Needed: 400,000 folding drone arms a year, two per craft. Datum: hinge axis x 0, y 0; a separate cover closes the underside, its flat underside at z 0, with small tabs and, at the front, a leg below that. Tapping screws of 1.4 mm hold it from below at (24, 2), (60.1, -5.3) and (60.1, 9.3), and at the front also at (80.7, 2).

Hinge: a 6.45 mm post ends at z 5.5, its shoulder at z 3.4. A plate above, z 12.2 to 13.8, has a 6.65 mm hole. The motor's plug, 4.25 x 1.6 mm at its head and 3.35 x 2.3 mm in its body, must pass up through the hinge. A sprung nose, 4.55 mm from the axis at rest, should hold the arm at both ends of a 111° swing. At the rear the swing is 120°, and the nose is wider to suit.

Rotor axis: (70, 2). Bushes 3 mm outside, 2 mm long, at z 5.6 and 10.6. The crown gear below them is 17.8 mm across; the hub begins at z 12.8 with a neck of 3.7 mm, which widens to 4.0 mm at z 14.1.

Motor: 8 x 16 mm, lying along x, front face x 59.5, axis z 6.5. It gets hot. A silicone pad on the cover presses it up.

Thrust is 0.42 N upward; rotor torque peaks at 5.4 mN·m. Folded arms pass close by, so keep the beam within 14 x 14 mm.

The motor and the gear have to go into this arm from below, so I leave it open there; the shaft comes in from above. It is an ABS moulding with 0.9 mm walls.

At the hinge a 6.6 mm cup sits on the post. Above it a trunnion of 6.5 mm has a 4.7 mm bore; the plug's diagonal is 4.5 mm, so it passes. A cam on the knuckle rises from 4.5 to 5.6 mm radius, and its two flanks draw the arm home at either end.

The neck is 8 mm wide and solid except for a 2.6 mm way for the leads, because the thrust bends it most near the hinge. The beam beyond it is 12 mm wide and, with the cover, 12 mm high.

Two saddles take the motor's can from below, and end ribs keep it from sliding. Six slots above it let heat out. A central tower holds both bushes in 2.96 mm seats, a light press, so gear and rotor share one moulded axis. The gear's room is 18.4 mm, 0.3 mm clear all round.

The model, in CadQuery:

```python
"""Arm A."""

import math
import cadquery as cq

WALL = 0.9  # of the arm and its cover
DRAFT = 1
RIB_DRAFT = 0.6
TOUCH = 0.02  # the motor's saddles and the bushes' seats are this much tight on each side
SMALL_PILOT = 1.1
SMALL_BOSS = 3.2
ARM_ANGLE = 31.5  # open, from abeam
FRONT_FOLD = 111
ARM_L, ARM_W, ARM_H = 70, 12, 12
NECK_W, NECK_L, NECK_Z = 8, 15.5, 5
BEAM_Y = (ARM_W - NECK_W) / 2  # the beam is flush with one side of the neck
RAMP = (12.5, 19)
KNUCKLE_D, KNUCKLE_Z, CUP_D = 9, 3.5, 6.6
KNUCKLE_TOP = 1.9  # the wall that carries the trunnion
TRUNNION_D, TRUNNION_H, TRUNNION_BORE = 6.5, 1.8, 4.7  # the motor's plug passes through the bore
CAM_R, CAM_BASE, CAM_H, CAM_CREST = 5.6, 4.2, 4, 0.5  # detent cam, greased
CAM_FLANK = (-5.5, 8.5)  # its foot and its crest, in degrees from the nose of the spring when the arm is on its stop
POD_R, POD_SHIFT, POD_BACK, POD_BACK_W, POD_H = 10.7, 2, 8.2, 18.4, 12
LEDGE_Z, LEDGE_R, LEDGE_SHIFT = 9.4, 10.6, -0.8
POD_RIB_D, POD_RIB_ANGLE = 2.4, 42
POD_BAND, POD_GROOVE, POD_DIMPLE = (1.8, 0.4), (1.2, 0.4, 5), (1, 9.2, 28)  # width, height; width, depth, foot; size, radius, angle
LID_D, LID_Z, RING_D, RING_Z = 17.2, 13.6, 12.6, 14.2
TOWER_D, COLLAR_D, TOWER_Z = 4.8, 6.4, (5.7, 12.5)
COLLAR_Z, WELL_D = 14.1, 4.4  # the hub's neck runs in a well of the collar
LUG_X, LUG_Y, LUG_D, LUG_Z = 9.9, 7.3, 3.6, (4.5, 8.5)  # behind the rotor, beside the beam
ROOT_SCREW_X, LEG_SCREW_X = 24, 80.7
LEAD_WAY = 2.6
VENT_X, VENT_PITCH, VENT_Y, VENT = 12.7, 5.4, 2.9, (2.8, 1.3)
MOTOR_D = 8
MOTOR_L = 16
MOTOR_NOSE = 3
MOTOR_X, MOTOR_Z = 10.5, 6.5  # the can's face behind the rotor; its axis
SADDLES = (4.9, 10.3)  # behind the can's face
GEAR_ROOM = 18.4
BUSH_D = 3
BUSH_L = 2


def sin(degrees):
    return math.sin(math.radians(degrees))


def cos(degrees):
    return math.cos(math.radians(degrees))


def tan(degrees):
    return math.tan(math.radians(degrees))


def outline(corners):
    """A closed wire through corners (x, y) or (x, y, radius)."""
    spots = [cq.Vector(c[0], c[1], 0) for c in corners]
    ends, edges = [], []
    for k, corner in enumerate(corners):
        at, radius = spots[k], corner[2] if len(corner) > 2 else 0
        back, on = (spots[k - 1] - at).normalized(), (spots[(k + 1) % len(spots)] - at).normalized()
        half = math.acos(max(-1, min(1, back.dot(on)))) / 2
        reach = radius / math.tan(half)
        middle = at + (back + on).normalized() * (radius / math.sin(half) - radius) if radius else None
        ends.append((at + back * reach, middle, at + on * reach))
    for k, (start, middle, end) in enumerate(ends):
        if (start - ends[k - 1][2]).Length > 1e-6:
            edges.append(cq.Edge.makeLine(ends[k - 1][2], start))
        if middle is not None:
            edges.append(cq.Edge.makeThreePointArc(start, middle, end))
    return cq.Wire.assembleEdges(edges)


def rect(x0, x1, y0, y1):
    return [(x0, y0), (x1, y0), (x1, y1), (x0, y1)]


def prism(shape, z0, z1, draft=DRAFT, inset=0):
    """An outline, true at z0 and moved in by inset, drawn to z1; it narrows on the way by its draft."""
    wire = shape if isinstance(shape, cq.Wire) else outline(shape)
    if inset:
        wire = wire.offset2D(-inset, "intersection")[0]
    return (
        cq.Workplane("XY", origin=(0, 0, z0))
        .add(wire.translate(cq.Vector(0, 0, z0)))
        .toPending()
        .extrude(z1 - z0, taper=draft)
    )


def flared_pad(x, y, width, length, z0, z1, draft):
    """A block of width and length at z0, which widens by its draft up to z1."""
    grow = 2 * (z1 - z0) * tan(draft)
    return cq.Workplane("XY", origin=(x, y, z1)).rect(width + grow, length + grow).extrude(z0 - z1, taper=draft)


def peg(x, y, z0, z1, d, draft=DRAFT, tip=None):
    """A round boss or hole of diameter d at z0, drawn to z1."""
    height = abs(z1 - z0)
    tip = d - 2 * height * tan(draft) if tip is None else tip
    at, way = cq.Vector(x, y, z0), cq.Vector(0, 0, z1 - z0)
    if tip == d:
        return cq.Workplane(obj=cq.Solid.makeCylinder(d / 2, height, at, way))
    return cq.Workplane(obj=cq.Solid.makeCone(d / 2, tip / 2, height, at, way))


def mouth(x, y, z, d, way, size=0.3):
    """The lead-in of a bore that is entered at z and runs along way."""
    return peg(x, y, z, z + way * (size + 0.1), d + 2 * size, tip=d - 0.2)


def pod_outline():
    """Round at the front, and running back to the beam on two tangents."""
    x, half = ARM_L + POD_SHIFT, POD_BACK_W / 2
    back = POD_BACK + POD_SHIFT
    angle = math.degrees(math.atan2(half, -back) - math.acos(POD_R / math.hypot(back, half)))
    touch = [(x + POD_R * cos(angle), BEAM_Y + s * POD_R * sin(angle)) for s in (1, -1)]
    return (
        cq.Workplane("XY")
        .moveTo(*touch[0])
        .threePointArc((x + POD_R, BEAM_Y), touch[1])
        .lineTo(x - back, BEAM_Y - half)
        .lineTo(x - back, BEAM_Y + half)
        .close()
        .val()
    )


def pod_bands():
    """A raised band runs up each back corner of the pod."""
    (width, height), x, half = POD_BAND, ARM_L - POD_BACK, POD_BACK_W / 2
    return [[(x, BEAM_Y + s * (half - 0.5)), (x + width, BEAM_Y + s * (half - 0.5)), (x + width, BEAM_Y + s * (half + height + 0.3), 0.3),
             (x, BEAM_Y + s * (half + height), 0.3)] for s in (1, -1)]


def beam_outline():
    side, inner, end = -NECK_W / 2, ARM_W - NECK_W / 2, ARM_L - POD_BACK + 3
    return [(0, side), (end, side), (end, inner), (NECK_L + 1.5, inner), (NECK_L, -side, 1.5), (0, -side)]


def under_arm(lift):
    """All below a face lift above the arm's underside, which ramps up to the neck."""
    slide = lift * tan(math.degrees(math.atan2(NECK_Z, RAMP[1] - RAMP[0])) / 2)
    return (
        cq.Workplane("XZ")
        .polyline([(-8, -40), (-8, NECK_Z + lift), (RAMP[0] + slide, NECK_Z + lift), (RAMP[1] + slide, lift), (110, lift), (110, -40)])
        .close()
        .extrude(50, both=True)
    )


def ledge(depth=0):
    """What is taken off the outer top of the pod."""
    block = prism(rect(ARM_L, ARM_L + 20, -20, 20), LEDGE_Z - depth, 20, 0)
    return block.cut(peg(ARM_L + LEDGE_SHIFT, BEAM_Y, LEDGE_Z - depth, 20, 2 * (LEDGE_R - depth)))


def cam_outline():
    """The detent's lobe: the spring's nose lies against one flank when the arm is open, and against the other when it is folded."""
    first, (foot, crest) = 180 + ARM_ANGLE, CAM_FLANK
    last, middle = first - FRONT_FOLD, first - FRONT_FOLD / 2
    at = lambda r, angle: (r * cos(angle), r * sin(angle))
    wire = (
        cq.Workplane("XY")
        .moveTo(*at(CAM_BASE, last + foot))
        .lineTo(*at(CAM_R, last + crest))
        .threePointArc(at(CAM_R, middle), at(CAM_R, first - crest))
        .lineTo(*at(CAM_BASE, first - foot))
        .close()
        .val()
    )
    lobe = cq.Face.makeFromWires(wire)
    crests = sorted(lobe.Vertices(), key=lambda v: v.Center().Length)[2:]
    return lobe.fillet2D(CAM_CREST, crests).outerWire()


def motor_cradle(d):
    """The room of a round part that goes into the arm from below."""
    lean = d / 2 + MOTOR_Z * tan(2)
    way_in = (
        cq.Workplane("YZ")
        .polyline([(BEAM_Y - d / 2, MOTOR_Z), (BEAM_Y + d / 2, MOTOR_Z), (BEAM_Y + lean, 0), (BEAM_Y - lean, 0)])
        .close()
        .extrude(ARM_L)
    )
    return cq.Workplane("YZ").center(BEAM_Y, MOTOR_Z).circle(d / 2).extrude(ARM_L).union(way_in)


def motor_rib(x, d):
    """A rib across the beam, open below for a round part of diameter d."""
    rib = flared_pad(x, BEAM_Y, WALL, ARM_W - WALL - 0.4, MOTOR_Z - 1.5, ARM_H - WALL / 2, RIB_DRAFT)
    return rib.cut(motor_cradle(d))


def arm_room():
    """The hollow of beam, pod and knuckle, to a wall's distance from the outside."""
    side, inner, end = -NECK_W / 2, ARM_W - NECK_W / 2, ARM_L - POD_BACK + 3
    beam = [(NECK_L - 3, side), (end, side), (end, inner), (NECK_L + 1.5, inner)]
    return (
        prism(pod_outline(), WALL, POD_H - WALL, inset=WALL)
        .cut(ledge(WALL))
        .union(prism(beam, WALL, ARM_H - WALL, inset=WALL))
        .union(prism(rect(KNUCKLE_D / 2, NECK_L + 4, -LEAD_WAY, LEAD_WAY), WALL, ARM_H - WALL))
        .union(peg(ARM_L, BEAM_Y, POD_H - 2, LID_Z - WALL, LID_D - 2 * WALL - 1))
        .union(peg(0, 0, KNUCKLE_Z, ARM_H - WALL, CUP_D, RIB_DRAFT))
    )


def neck_walls():
    """The neck is solid but for the leads' way; its walls run on into the knuckle above the post, and out into those of the beam."""
    start, side, way = CUP_D / 2 + 0.2, NECK_W / 2 - WALL / 2, LEAD_WAY / 2
    flush = [(start, -side), (ROOT_SCREW_X, -side), (NECK_L, -way), (start, -way)]
    wide = side + ARM_W - NECK_W
    straight = rect(start, NECK_L, way, side)
    stepped = [(NECK_L - 2, way), (NECK_L, way), (ROOT_SCREW_X + 3, wide), (ROOT_SCREW_X, wide), (NECK_L + 1, side + 0.8),
               (NECK_L, side)]
    roots = [prism(rect(0, start + 0.5, y0, y1), ARM_H - WALL / 2, NECK_Z + WALL, RIB_DRAFT) for y0, y1 in ((way, side), (-side, -way))]
    ceiling = (
        cq.Workplane("XZ")
        .polyline([(-KNUCKLE_D, ARM_H - KNUCKLE_TOP), (CUP_D, ARM_H - KNUCKLE_TOP), (RAMP[0], ARM_H - WALL / 2),
                   (-KNUCKLE_D, ARM_H - WALL / 2)])
        .close()
        .extrude(side, both=True)
    )
    return [*(prism(corners, ARM_H - WALL / 2, 2, RIB_DRAFT) for corners in (flush, straight, stepped)), *roots, ceiling]


face, low, high = ARM_L - MOTOR_X, *TOWER_Z
lugs = [(ARM_L - LUG_X, BEAM_Y + s * LUG_Y) for s in (1, -1)]
vents = [(ARM_L - VENT_X - k * VENT_PITCH, BEAM_Y + s * VENT_Y) for k in range(3) for s in (1, -1)]

ring = peg(ARM_L, BEAM_Y, LID_Z, RING_Z, RING_D, 15).cut(peg(ARM_L, BEAM_Y, LID_Z, RING_Z, RING_D - 2.4, -15))
arm = (
    prism(pod_outline(), WALL, POD_H)
    .cut(ledge())
    .union(prism(beam_outline(), WALL, ARM_H))
    .cut(under_arm(WALL))
    .union(peg(0, 0, KNUCKLE_Z, ARM_H, KNUCKLE_D, RIB_DRAFT))
    .union(prism(cam_outline(), KNUCKLE_Z, KNUCKLE_Z + CAM_H, RIB_DRAFT))
    .union(peg(0, 0, ARM_H, ARM_H + TRUNNION_H - 0.3, TRUNNION_D, 0))
    .union(peg(0, 0, ARM_H + TRUNNION_H - 0.3, ARM_H + TRUNNION_H, TRUNNION_D, 45))
    .union(peg(ARM_L, BEAM_Y, POD_H, LID_Z, LID_D, 10))
    .union(ring)
)
for a in (POD_RIB_ANGLE, 0, -POD_RIB_ANGLE):
    arm = arm.union(peg(ARM_L + LEDGE_SHIFT + LEDGE_R * cos(a), BEAM_Y + (LEDGE_R - 0.6) * sin(a), LEDGE_Z, POD_H - 0.2, POD_RIB_D, 3))
for x, y in lugs:
    for top, d in zip(LUG_Z, (LUG_D, LUG_D - 0.6)):
        arm = arm.union(peg(x, y, WALL, top, d, 2))
for corners in pod_bands():
    arm = arm.union(prism(corners, WALL, POD_H))

room = arm_room().union(prism(rect(0, KNUCKLE_D, -LEAD_WAY / 2 - 0.2, LEAD_WAY / 2 + 0.2), KNUCKLE_Z, ARM_H - KNUCKLE_TOP + 0.2,
                              RIB_DRAFT))
for wall in neck_walls():
    room = room.cut(wall)
arm = arm.cut(room)

# Bearing tower, motor saddles and stops, screw bosses
tower = (
    peg(ARM_L, BEAM_Y, low, high, TOWER_D, -RIB_DRAFT)
    .union(peg(ARM_L, BEAM_Y, high - WALL, LID_Z, WELL_D + 2 * WALL, -3))
    .union(peg(ARM_L, BEAM_Y, LID_Z, COLLAR_Z, COLLAR_D, 10))
)
arm = arm.union(tower)
for x in SADDLES:
    arm = arm.union(motor_rib(face - x, MOTOR_D - 2 * TOUCH))
arm = (
    arm.union(motor_rib(face + WALL / 2 + 0.1, MOTOR_NOSE + 0.1))
    .union(motor_rib(face - MOTOR_L - WALL / 2 - 0.15, MOTOR_D - 2.4))
    .union(peg(ROOT_SCREW_X, BEAM_Y, 2.4, ARM_H - WALL / 2, SMALL_BOSS, -RIB_DRAFT))
    .union(peg(LEG_SCREW_X, BEAM_Y, WALL, LEDGE_Z - WALL / 2, SMALL_BOSS, -RIB_DRAFT))
    .cut(peg(ARM_L, BEAM_Y, high, COLLAR_Z, WELL_D, -DRAFT))
    .cut(peg(ARM_L, BEAM_Y, low, WALL, GEAR_ROOM, -RIB_DRAFT))
)

seat = BUSH_D - 2 * TOUCH  # each bush is also shut in, between its shoulder and the gear or the hub
arm = (
    arm.cut(peg(ARM_L, BEAM_Y, low, high, BUSH_D - 0.7, RIB_DRAFT))
    .cut(peg(ARM_L, BEAM_Y, low, low + BUSH_L - 0.1, seat, 0))
    .cut(peg(ARM_L, BEAM_Y, high, high - BUSH_L + 0.1, seat, 0))
    .cut(mouth(ARM_L, BEAM_Y, low, seat, 1))
    .cut(mouth(ARM_L, BEAM_Y, high, seat, -1))
    .cut(mouth(0, 0, KNUCKLE_Z, CUP_D, 1))
    .cut(peg(0, 0, ARM_H + TRUNNION_H, NECK_Z, TRUNNION_BORE, -0.5))
    .cut(peg(ROOT_SCREW_X, BEAM_Y, 2.4, ARM_H - 1.6, SMALL_PILOT, 0))
)
for x, y in [*lugs, (LEG_SCREW_X, BEAM_Y)]:
    arm = arm.cut(peg(x, y, WALL, WALL + 4, SMALL_PILOT, 0))
arm = arm.cut(cq.Workplane("XY", origin=(0, 0, ARM_H)).pushPoints(vents).slot2D(*VENT).extrude(-WALL))

(width, depth, foot), (size, radius, angle) = POD_GROOVE, POD_DIMPLE
arm = arm.cut(flared_pad(ARM_L + POD_SHIFT + POD_R - foot * tan(DRAFT), BEAM_Y, 2 * depth, width, foot, LEDGE_Z, DRAFT))
for a in (angle, -angle):
    arm = arm.cut(peg(ARM_L + radius * cos(a), BEAM_Y + radius * sin(a), POD_H, POD_H - 0.3, size, 20))

result = arm
```
